- Moving contact lever for one pole of a 250 A, 690 V circuit breaker; 180,000 a year.
- Datum: pivot centre, contacts closed; y toward the contacts, z toward the front.
- Pivot: 4 mm pin across a carrier's 6.4 mm slot.
- Contact tip, 8 mm long: seat at z = 11, centred on y = 49.
- Contact spring: 74 N toward the back at y = 10, on a face at z = 4.
- Braid end: against y = -5.5, from z = 11.5 to 18.5.
- The carrier stops the arm on y = 3.5 after 2.5° of closing, and on z = 4 after 15° of opening.
- To open, the carrier turns 26.5° about (2, 13.5). The nose then meets a flat stop at z = 35.7, y = 44 to 47.
- Pass round a covered strap loop: edge y = 35.7, front z = 8.3, corner radius 8.5.
- Carry 250 A continuously; 50 kA faults throw the arm open.

The arm has to carry 250 A from the braid to the tip, around a strap loop that stands in the straight path. It is therefore a cranked lever, stamped from 6 mm copper and silver plated.

- **Section.** The horn under the braid is 9 mm wide, 54 mm². Beside the pivot hole about 44 mm² remain: 250 / 44 = 5.7 A/mm², over a few millimetres only. The rising part has about 60 mm².
- **Crank.** It clears the loop's cover by about 0.9 mm with the contacts closed, then runs forward over the strap to the tip. The opening carrier first moves the pivot about 0.6 mm toward the loop, so the gap is down to about 0.4 mm as the tips part.
- **Contact force.** 74 N x 10 / 49 mm = 15 N at the tip.
- **Nose.** Its front edge slopes 24°. The carrier's 26.5° less the arm's 2.5° bring that edge flat onto the stop.
- **Pivot hole.** At 4.1 mm it is smaller than the sheet is thick, so it is drilled after blanking.

CAD program (build123d, mm):

```python
"""Arm, drawn flat: x and y here are the brief's y and z, and z runs through the thickness.

The pivot, the brief's datum, lies at (-7, 16.5)."""

import math
from build123d import *

DRAFT = 0.5
FLOOR = 5
STRAP_T = 4
STRAP_R = 3.2
TIP_Y, TIP_L, TIP_T, ARM_T, ARM_HOLE, HORN_Y, HORN_Z = 42, 8, 2, 6, 4.1, (-12.5, -3.5), 35
TONGUE_Z = FLOOR + 3 * STRAP_T + 2 * STRAP_R + 0.1
TIP_SEAT = TONGUE_Z + 2 * TIP_T
ARM_PIN = (-7, 16.5)
OPEN_SWING = 26.5
WIPE = 2.5
ARM_BACK = 20.5
ARM_HUMP = (33.5, 37)
CUT = Mode.SUBTRACT


def outline(corners):
    with BuildSketch() as face:
        with BuildLine():
            FilletPolyline(*[c[:2] for c in corners], radius=[sum(c[2:]) for c in corners], close=True)
        make_face()
    return face.sketch


def raised(sketch, z0, z1, taper, mode):
    """Extrudes a sketch from z0 to z1 into the piece being built; it narrows toward z1 by the taper."""
    with BuildPart() as feature:
        extrude(Pos(0, 0, z0) * sketch, z1 - z0, dir=(0, 0, 1))
        if taper:
            draft(feature.faces().filter_by(Plane.XY, reverse=True), Plane((0, 0, z0), z_dir=(0, 0, z1 - z0)), taper)
    add(feature.part, mode=mode)


def prism(corners, z0, z1, mode=Mode.ADD, taper=0):
    raised(outline(corners), z0, z1, taper, mode)


def post(x, y, d, z0, z1, mode=Mode.ADD, taper=DRAFT):
    with BuildSketch() as circle, Locations((x, y)):
        Circle(d / 2)
    raised(circle.sketch, z0, z1, taper, mode)


ARM_NOSE = TIP_Y + TIP_L / 2 + 0.5
ARM = [(HORN_Y[0], HORN_Z, 0.5), (HORN_Y[0], 8.7, 7), (22.9, 8.7, 6), (30.7, 24.4, 5), (36.7, TIP_SEAT, 2), (ARM_NOSE, TIP_SEAT, 0.5),
       (ARM_NOSE, ARM_HUMP[1] - (ARM_NOSE - ARM_HUMP[0]) * math.tan(math.radians(OPEN_SWING - WIPE)), 2), (*ARM_HUMP, 8), (23.2, 32.2, 8), (17.5, ARM_BACK, 2),
       (HORN_Y[1], ARM_BACK, 1.5), (HORN_Y[1], HORN_Z, 1)]
corners = ARM
thickness = ARM_T
holes = [(*ARM_PIN, ARM_HOLE)]

with BuildPart() as piece:
    prism(corners, 0, thickness)
    for x, y, d in holes:
        post(x, y, d, 0, thickness, CUT, 0)

result = piece.part
```
